Six of these ribs stiffen the joint between a lift arm's column and its foot plate; 480 are needed a year.

- The column is a vertical pipe, 270 mm outside diameter with a 10 mm wall.
- The foot plate is horizontal and 15 mm thick. Along each rib's line it reaches about 187 mm out from the pipe's face.
- A weld bead runs round the pipe where it meets the plate, and must not be cut into.
- The plate's bolts sit between the ribs, 95 mm out from the pipe's face. In an emergency stop, one bolt's pull of 18 kN may pass through a single rib.
- The ribs are painted with the column and stand indoors, where people walk past.

A rib's job is to turn the bolt's pull into a gentle push along the pipe: 18 kN x 95 mm = 1.7 kN m. Spread along a tall joint, this hardly loads the pipe's wall, so I make the rib 440 mm high. On its 425 mm of contact, 10 mm thick, the bending is 1.7 kN m / 301 cm³ = 6 MPa.

It is a plain laser-cut piece of 10 mm S235, welded to pipe and plate. At the foot it reaches 178 mm out, which leaves about 9 mm of plate beyond it for the weld to run round the end.

The inner corner is cut off by 15 x 15 mm, so that the rib clears the pipe's own weld bead. Both ends of the sloping edge finish in 12 mm lands and not in points: a sharp tip would burn away in welding.

Edges left square from the laser can cut a passer-by, and paint covers them thinly. So the slope and both lands have their edges broken by 1 mm on each side, before the rib is welded. The edges along pipe and plate stay square for the weld.

The model, in CadQuery:

```python
"""Gusset, lying flat: x runs out from the pipe's face, y up from the foot plate's top, z through the thickness."""

import cadquery as cq

GUSSET_H, GUSSET_W, GUSSET_T, GUSSET_LAND, GUSSET_EDGE = 440, 178, 10, 12, 1


def make_gusset():
    return (
        cq.Workplane("XY")
        .polyline([(0, 15), (15, 0), (GUSSET_W, 0), (GUSSET_W, GUSSET_LAND), (GUSSET_LAND, GUSSET_H), (0, GUSSET_H)])
        .close()
        .extrude(GUSSET_T)
        # the free edges, of slope and lands, lie outside a straight line from the foot's end to the top of the pipe's side
        .edges("#Z")
        .filter(lambda e: e.Center().x / GUSSET_W + e.Center().y / GUSSET_H > 1)
        .chamfer(GUSSET_EDGE)
    )


result = make_gusset()
```
